This is one side of a tall welded box column that lifts a welding robot on a boom. Measure y backwards from the column's axis and z up from the foot plate's top face.

- The foot plate lies at z = 0 and the top plate at z = 3,830.
- The column's front is upright at y = −350. Its back slopes from y = 380 at the foot to y = 135 at the top. Front and back walls butt against this part's inner face.
- A lifting tube of 70 outside diameter passes through at y = −95, z = 3,670, and is welded there. The column weighs 1,540 kg, shared by two sides.
- A cable clamp inside has two screws that face this wall at y = ±74, z = 1,355. A hand must reach them in the closed column.
- The shop's stock cover, 300 × 190 with four M6 screws on 278 × 168, closes the access.
- Bending: 30 kN·m in a sudden stop, shared by both sides.

Twenty are needed a year, for indoor use among spatter.

A flat plate with one sloping edge and two openings suits laser cutting, with the cover's M6 threads drilled and tapped in a jig. S355 welds well to the other walls.

The plate is 12 mm thick. Even if it took its half of the bending alone, the narrow top would see 15×10⁶ / (12 × 485² / 6) = 32 MPa, so the thickness serves stiffness and gives the M6 screws ample thread.

The lifting hole is 71.5 mm, for the tube to slide through before welding. Stock tube of 70 mm may measure 1% more, 70.7 mm, and would stick in a hole only 0.1 mm over nominal. A tube of nominal size leaves a gap of 0.75 mm all round, which the weld bridges. The tube passes through the opposite side too, so I ask that side's designer for the same 71.5 mm. Half the column's weight bears on it with 7,550 / (70 × 12) = 9 MPa.

The hand window is 256 × 146 mm with 20 mm corner radii, which leaves the cover a 22 mm lap all round. I centre it at z = 1,450, just above the clamp, so that the hand reaches down to the screws. It lies near the middle of the wall's depth, where bending stress is least.

The model, in FreeCAD:

```python
"""Left wall. X runs back from the column's axis, Y up from the floor, which lies 350 below the foot plate's top face, and Z inwards from the wall's outer face."""

import FreeCAD as App
import Part
from FreeCAD import Vector

SKIM = 2  # milled off the seats of a frame, after welding and vibratory stress relief


def corners(wide, high, centre=(0, 0)):
    return [(centre[0] + a * wide / 2, centre[1] + b * high / 2) for a, b in ((-1, -1), (1, -1), (1, 1), (-1, 1))]


BLOCK_H = 60
BEAM_TOP = 225
SEAT_T = 12
RAIL_Z = BEAM_TOP + SEAT_T
DECK_Z = RAIL_Z + BLOCK_H - SKIM
DECK_T = 25
DECK_TOP = DECK_Z + DECK_T
SLEW_SEAT = DECK_TOP + 7
FOOT_Z = SLEW_SEAT - SKIM
FOOT_T = 25
COL_FRONT = -350
COL_BACK = (380, 135)
COL_Z = (FOOT_Z + FOOT_T, 4180)
WALL = 12
SLING_D = 70
SLING_PLAY = 1.5  # stock tube may measure 1% over its nominal diameter
COL_SLING = (-95, 4020)
SIDE_HOLE = (-20, 1800)
COVER_LAP = 22
HAND_SIZE = (300, 190)


def rod(d, z0, z1, point):
    return Part.makeCylinder(d / 2, z1 - z0, Vector(point[0], point[1], z0))


def prism(outline, z0, z1, radius=0):
    points = [Vector(x, y, z0) for x, y in outline]
    solid = Part.Face(Part.makePolygon(points + points[:1])).extrude(Vector(0, 0, z1 - z0))
    if radius:
        upright = [e for e in solid.Edges if e.BoundBox.ZLength > (z1 - z0) / 2]
        solid = solid.makeFillet(radius, upright)
    return solid


def cover_bolts(size, centre=(0, 0)):
    return corners(size[0] - COVER_LAP, size[1] - COVER_LAP, centre)


def opening(size, centre, t):
    """The window and the tapped holes under a cover of that size."""
    window = prism(corners(size[0] - 2 * COVER_LAP, size[1] - 2 * COVER_LAP, centre), 0, t, 20)
    return [window] + [rod(6, 0, t, point) for point in cover_bolts(size, centre)]


def side_wall():
    plate = prism([(COL_FRONT, COL_Z[0]), *zip(COL_BACK, COL_Z), (COL_FRONT, COL_Z[1])], 0, WALL)
    return plate.cut(rod(SLING_D + SLING_PLAY, 0, WALL, COL_SLING))


result = side_wall().cut(opening(HAND_SIZE, SIDE_HOLE, WALL))
Part.show(result)
```
